Five fluid lines leave a filter block side by side and continue in hoses. This piece joins them.

- Block face: 180 mm wide and 86.5 mm high. Datum: its lower left corner.
- Outlets: centres 23, 53, 83, 113 and 143 mm across, all 29.5 mm up. Each lies in a 26 mm seat with an O-ring, which needs a flat face against it.
- Hose ends: G1/2 male thread 11 mm long, under a round collar 26 mm in diameter.
- Pressure: 8 bar in the first line, 5 bar in the other four. Media: air, water and release agent.
- Hoses are changed in service, while this piece stays on.
- 60 a year, in wet mist.

The piece must press five O-rings evenly and offer five strong threads. I mill it from 6061 plate, 180 x 86.5 mm like the block's face and 19 mm thick. The G1/2 threads go right through, so the 11 mm hose ends never bottom. The back is plain and flat, because the O-rings have their seats in the block.

If pressure fills every 26 mm seat, it pushes with 531 mm² x (0.8 + 4 x 0.5) MPa = 1.5 kN. Four M6 screws share that, about 370 N each, so they hold the joint closed with ease.

The screws stand at 38 and 128 mm, midway between neighbouring outlets, and 19 mm above and below their line. There each screw head clears the hose collars by 6 mm, and the clamping force comes close to the outer four rings. The plate's stiffness presses the middle one.

The plate stays bare. The oxide film that 6061 forms by itself withstands water and release agent from about pH 4 to 8.5; a more alkaline agent would attack it.

The part in FreeCAD (millimetres):

```python
"""Outlet plate. x = 0 on its back, against the block; the datum, the face's lower left corner, lies at y = -45, z = 0."""

import FreeCAD as App
import Part
from FreeCAD import Vector

X = Vector(1, 0, 0)
G12 = 20.955  # pipe thread G1/2
CLEAR = {3: 3.4, 4: 4.5, 5: 5.5, 6: 6.6, 8: 9, 10: 11, 12: 13.5}
FILTER_Y = (-45, 135)
FILTER_H = 86.5
OUTLET_T = 19
PASSAGES = [(245 + 33 * k, -22 + 30 * k) for k in range(5)]  # pilot air, agent, water, and air for each of the two bars
LOW_LEVEL = 29.5
OUTLET_SCREWS = [(y, LOW_LEVEL + z) for y in (-7, 83) for z in (-19, 19)]


def on_x(x, points):
    return [Vector(x, y, z) for y, z in points]


def hole(spots, way, d, depth):
    """Holes from each spot along way."""
    return [Part.makeCylinder(d / 2, depth, spot, way) for spot in spots]


plate = Part.makeBox(OUTLET_T, FILTER_Y[1] - FILTER_Y[0], FILTER_H, Vector(0, FILTER_Y[0], 0))
plate = plate.cut(hole(on_x(OUTLET_T, [(y, LOW_LEVEL) for _, y in PASSAGES]), -X, G12, OUTLET_T))
plate = plate.cut(hole(on_x(OUTLET_T, OUTLET_SCREWS), -X, CLEAR[6], OUTLET_T))

result = plate
Part.show(result)
```
